This is the base of a small indoor robot; everything else bolts to it. Ten a year. Datum: middle of the drive axle, x to the left, y rearward, in mm.

- Frame posts: M8 at x ±95, y 0 and -270. Frame rail: M6 at (0, -270) and (±27, -300).
- Castor and lidar: M8 on 72 x 84 about (0, -375); castor plate 92 x 104.
- Drives: M6 at x ±74 and ±122, y ±38. Tail arm: M6 at (-6, 38) and (-6, 62).
- M4 screws, most of them with another unit over their far side: 90 x 136 about (±77, -146); 246 x 46 about (0, -114); (-112, -251), (-42, -251), (-13, -227), (-13, -175).
- M20 cable glands at (0, -56) and (10, -201).
- The castor pushes up with 140 N, three times that on sills, up to 38 mm ahead of its centre. The lidar must stay level.
- A drive wheel can push up with 450 N at x ±220, and sideways with 75 N at the floor, 180 mm below. Tyres start at x ±168.

The part is a flat plate with many holes, so I laser-cut it from 6061-T6 and powder coat it. It is 270 mm wide, which leaves 33 mm to each tyre, and runs from y -430 to 72.

A drive wheel gives 450 N x 146 mm plus 75 N x 180 mm, or 79 N m, at the inner drive bolts. At 5 mm thick, a strip 144 mm wide less their two holes takes that at about 145 MPa. On a sill the castor gives 420 N x 143 mm = 60 N m at the front posts, or 59 MPa over the 245 mm that the holes leave. The lidar stands on that overhang, and 3 mm would tilt 4.6 times as far.

The thickness also serves the M4 screws. Most are covered behind, so they get threads in the plate, and 5 mm gives seven turns. These 16 holes are drilled and tapped after cutting; the bolts that can take a nut get clearance holes.

The nose corners have a 75 mm radius, which still leaves a straight front edge 120 mm wide ahead of the castor plate. The tail corners have 12 mm.

The part in OpenSCAD (millimetres):

```openscad
// Lower deck.

$fn = 96;

SIDES = [-1, 1];  // right, left
CLEAR_6 = 6.6;  // clearance holes by thread
CLEAR_8 = 9;
LOWER_W = 270;
LOWER_T = 5;
LOWER_FRONT = -430;
LOWER_REAR = 72;
NOSE_R = 75;
TAIL_R = 12;
PROFILE = 30;
POST_X = 95;
POST_Y = [-270, 0];
FRAME_FRONT = POST_Y[0] - PROFILE / 2;
FLOOR_BRACKET_X = 27;
CASTOR_Y = -375;
CASTOR_HOLES = [72, 84];
TAIL_BOLTS = [[-6, 38], [-6, 62]];
MOUNT_BOLT_X = [74, 122];
MOUNT_BOLT_Y = 38;
TRAY_Y = -114;
TRAY_SCREWS = [246, 46];
BOX_W = 110;
BOX_L = 82;
BOX_X = -77;
BOX_Y = -201;
BOX_SCREWS = [
    [-35, -BOX_L / 2 - 9],
    [35, -BOX_L / 2 - 9],
    [BOX_W / 2 + 9, -26],
    [BOX_W / 2 + 9, 26]
];
GLAND_HOLE = 20.2;
REAR_GLAND = [0, -56];
FRONT_GLAND = [10, BOX_Y];
DRIVER_X = 77;
DRIVER_Y = -146;
DRIVER_BASE_SCREWS = [90, 136];

// The four corners of a hole pattern.
function grid(size, at = [0, 0]) =
    [for (i = SIDES, j = SIDES) [at[0] + i * size[0] / 2, at[1] + j * size[1] / 2]];

MOUNT_BOLTS = [for (s = SIDES, x = MOUNT_BOLT_X, j = SIDES) [s * x, j * MOUNT_BOLT_Y]];
POSTS = [for (y = POST_Y, s = SIDES) [s * POST_X, y]];
CASTOR_BOLTS = grid(CASTOR_HOLES, [0, CASTOR_Y]);
FLOOR_BRACKET_BOLTS = [for (s = SIDES) [s * FLOOR_BRACKET_X, FRAME_FRONT - PROFILE / 2]];
DRIVER_SCREWS = [for (s = SIDES) each grid(DRIVER_BASE_SCREWS, [s * DRIVER_X, DRIVER_Y])];
TRAY_BOLTS = grid(TRAY_SCREWS, [0, TRAY_Y]);
BOX_BOLTS = [for (p = BOX_SCREWS) [BOX_X + p[0], BOX_Y + p[1]]];
LOWER_TAPPED = concat(DRIVER_SCREWS, TRAY_BOLTS, BOX_BOLTS);

module plan() {
    hull()
        for (s = SIDES) {
            translate([s * (LOWER_W / 2 - NOSE_R), LOWER_FRONT + NOSE_R])
                circle(r = NOSE_R, $fn = 240);
            translate([s * (LOWER_W / 2 - TAIL_R), LOWER_REAR - TAIL_R])
                circle(r = TAIL_R);
        }
}

module holes(points, d) {
    for (p = points)
        translate(p)
            circle(d = d);
}

linear_extrude(height = LOWER_T)
    difference() {
        plan();
        holes(concat(POSTS, CASTOR_BOLTS), CLEAR_8);
        holes(concat(MOUNT_BOLTS, FLOOR_BRACKET_BOLTS, TAIL_BOLTS, [[0, POST_Y[0]]]), CLEAR_6);
        holes([REAR_GLAND, FRONT_GLAND], GLAND_HOLE);
        holes(LOWER_TAPPED, 4);  // M4
    }
```
